This plate closes the underside of a robot's base gearbox and carries its motor. Sizes are in mm from the gearbox axis, x forward. We need 1,000 a year.

- Gear case above: lower face Ø216 outside and Ø186 inside, with an O-ring of 190 bore. Seven M5 threads on Ø205 at 0°, ±48°, ±96° and ±142°.
- Two 4 mm pins on the same circle, at ±119°, set the gear centres.
- Motor below, at x −72: 80 square, pilot Ø70 × 2.5, four M6 on Ø90 at 45°, 2.9 kg, 5 N m peak, with an O-ring of 72 bore in its flange, which seals on the plate, and an oil seal on its shaft. Its Ø39 pinion passes up into the case.
- A Ø35 tube turns on the axis, in a 35 × 52 × 7 lip seal.
- From below: an M10×1 grease nipple at (−66, 56) and an M6 cable-clip screw at (0, 46).
- No grease may leak.
- It is lowered through a Ø218 opening with a rear notch, 92 wide and reaching 120 from the axis.

The plate must hold two centres 72 mm apart and keep grease in. I laser-cut 15 mm 6061 plate, then bore the motor pilot and seal seat on the mill.

- **Outline:** a Ø216 disc matches the case, and an 84 mm square ear backs the motor's 80 mm flange. Square corners would reach 121.5 mm from the axis and foul the notch. An 8 mm radius brings them to 119.3.
- **Thickness:** the M6 motor threads are 9.5 mm deep and their drills stop at 12. That leaves 3 mm of metal, so no grease follows the screws. The clip's thread is blind too.
- **Openings:** Ø41 passes the pinion with 1 mm all round. The seal sits 7.5 mm deep in the upper face, over a Ø40 hole for the tube.
- **Pins:** two blind 4 mm holes, 5 mm deep, locate the plate, so the seven Ø5.5 screw holes can be loose.

The part in CadQuery (millimetres):

```python
"""J1 motor plate."""

import math
import cadquery as cq

LEAD_IN = 0.5
PITCH = {3: 0.5, 4: 0.7, 5: 0.8, 6: 1, 8: 1.25, 10: 1}
CLEARANCE = {3: 3.4, 4: 4.5, 5: 5.5, 6: 6.6, 8: 9}


def polar(radius, angle):
    return radius * math.cos(math.radians(angle)), radius * math.sin(math.radians(angle))


def ring(pcd, count, start=0):
    return [polar(pcd / 2, start + 360 * k / count) for k in range(count)]


def threads(body, spots, d, depth):
    """Blind tapped holes in the underside: the thread's diameter and length, then the rest of the core hole."""
    body = body.copyWorkplane(cq.Workplane("XY"))
    return (
        body.pushPoints(spots).circle(d / 2).cutBlind(depth)
        .pushPoints(spots).circle((d - PITCH[d]) / 2).cutBlind(depth + 2.5 * PITCH[d])
    )


def lead_in(body, side, d):
    """Chamfers the rim of a bore in the top or bottom face."""
    return (
        body.faces(side).edges()
        .filter(lambda e: e.geomType() == "CIRCLE" and abs(e.radius() - d / 2) < 1e-3)
        .chamfer(LEAD_IN)
    )


SERVO_PILOT, SERVO_PCD, SERVO_SCREW = 70, 90, 6
PILOT_HEIGHT = 2.5
TRUNK_CLIP_REACH = 26
CASE_D = 216
MODULE = 1.5
PINION_TEETH = 24
GEAR_TEETH = 72
J1_MOTOR_X = -MODULE * (PINION_TEETH + GEAR_TEETH) / 2
J1_PLATE, J1_PLATE_EAR = 15, (42, 84)
PINION_WAY = 41
J1_TUBE_D = 35
J1_SEAL = (35, 52, 7)
J1_PLATE_SPOTS = [polar(102.5, a) for a in (0, 48, 96, 142, -142, -96, -48)]
J1_PLATE_PINS, TRUNK_CLIP_Y = [polar(102.5, a) for a in (119, -119)], 72  # the pins set the gears' centres
J1_INLET_AT = (-66, 56)
J1_MOTOR_SPOTS = [(J1_MOTOR_X + x, y) for x, y in ring(SERVO_PCD, 4, 45)]
J1_THREAD_DEPTH = 9.5  # blind, since grease lies above the plate

# Outline: the round case with an ear for the motor
ear = (
    cq.Workplane("XY", origin=(J1_MOTOR_X, 0, 0))
    .box(2 * J1_PLATE_EAR[0], J1_PLATE_EAR[1], J1_PLATE, centered=(True, True, False))
    .edges("|Z").fillet(8)
)
flat = cq.Workplane("XY").circle(CASE_D / 2).extrude(J1_PLATE).union(ear)

# Motor pilot, from below
flat = (
    flat.copyWorkplane(cq.Workplane("XY"))
    .pushPoints([(J1_MOTOR_X, 0)]).circle(SERVO_PILOT / 2).cutBlind(PILOT_HEIGHT + 1)
)
flat = lead_in(flat, "<Z", SERVO_PILOT)

# Seal seat, from above
flat = (
    flat.copyWorkplane(cq.Workplane("XY", origin=(0, 0, J1_PLATE)))
    .pushPoints([(0, 0)]).cboreHole(J1_TUBE_D + 5, J1_SEAL[1], J1_SEAL[2] + LEAD_IN)
)
flat = lead_in(flat, ">Z", J1_SEAL[1])

# Pinion way, screw holes, inlet and dowel holes
flat = (
    flat.copyWorkplane(cq.Workplane("XY", origin=(0, 0, J1_PLATE)))
    .pushPoints([(J1_MOTOR_X, 0)]).hole(PINION_WAY)
    .pushPoints(J1_PLATE_SPOTS).hole(CLEARANCE[5])
    .pushPoints([J1_INLET_AT]).hole(10)
    .pushPoints(J1_PLATE_PINS).hole(4, 5)
)

# Threads for the motor and the trunk clip
flat = threads(flat, J1_MOTOR_SPOTS, SERVO_SCREW, J1_THREAD_DEPTH)
flat = threads(flat, [(0, TRUNK_CLIP_Y - TRUNK_CLIP_REACH)], 6, J1_THREAD_DEPTH)

result = flat
```
